After a stator is wound, something has to close each slot's mouth, keep the wires out of the air gap and insulate them from the steel lips. That is this part: 36 a motor, 216,000 a year.

Radii are from the motor's axis; the stack is 148 long. The lips' outer faces lie at radius 54.2 and leave a 2.6 mm mouth between them. The slot is 4.97 wide there and widens by 0.175 per millimetre of radius. An insulating liner already covers both flanks, its inner surface 0.38 from the steel, beginning at radius 54.55. Overlap it by about 3 mm. Copper starts at radius 54.61.

The part goes in lengthwise from the end of the stack. The motor drive runs from 200 V, the copper may reach 140 °C, and the whole stator is varnished afterwards.

A flat strip would close the mouth but leave a gap at each edge, where a wire could touch a lip. So the strip is cupped: a floor across the mouth and two short legs inside the liner.

It is 0.35 mm class F polyester laminate, folded from the roll and cut to length. The floor lies between radius 54.23 and 54.58, in the narrow space between lips and copper. It is 4.15 mm wide, so it reaches about 0.8 mm past the 2.6 mm mouth on each side and cannot pass through it. The folds have a 0.7 mm outer radius, which leaves the floor flat over the full mouth.

The legs reach to radius 57.55 and overlap the liner by 3 mm, with 0.03 mm between them for sliding in and for varnish. At 154 mm long, the wedge stands 3 mm out of the stack at each end.

The model, in CadQuery:

```python
"""Slot wedge. Cupped round the inner coil side; its legs lap the liner's."""

import math
import cadquery as cq

STACK_LENGTH = 148
SLOTS = 36
TOOTH = 4.5
SLOT_IN = 54.2
FILM, CUFF, LAP, VARNISH = 0.35, 3, 3, 0.03  # thickness of liner and wedge, how far the wedge stands out of the stack, how far its legs lap the liner, and the gap for varnish


def slope(angle):
    return math.tan(math.radians(angle))


def slot_half(r):
    """Half a slot's width between parallel teeth."""
    return r * slope(180 / SLOTS) - TOOTH / 2 / math.cos(math.pi / SLOTS)


WEDGE = (SLOT_IN + VARNISH, SLOT_IN + FILM + LAP, FILM + 2 * VARNISH, 2 * FILM, CUFF)


def channel(floor, rim, inset, radius, cuff):
    """A strip of film, folded to a U that follows a slot's flanks; z = 0 is the stack's middle"""
    length = STACK_LENGTH + 2 * cuff

    def block(r, gap, bend):
        y_rim, y_floor = slot_half(rim) - gap, slot_half(r) - gap
        return (
            cq.Workplane("XY", origin=(0, 0, -length / 2))
            .polyline([(rim, -y_rim), (r, -y_floor), (r, y_floor), (rim, y_rim)])
            .close()
            .extrude(length)
            .edges("|Z and <X")
            .fillet(bend)
        )

    return block(floor, inset, radius).cut(block(floor + FILM, inset + FILM, radius - FILM))


result = channel(*WEDGE)
```
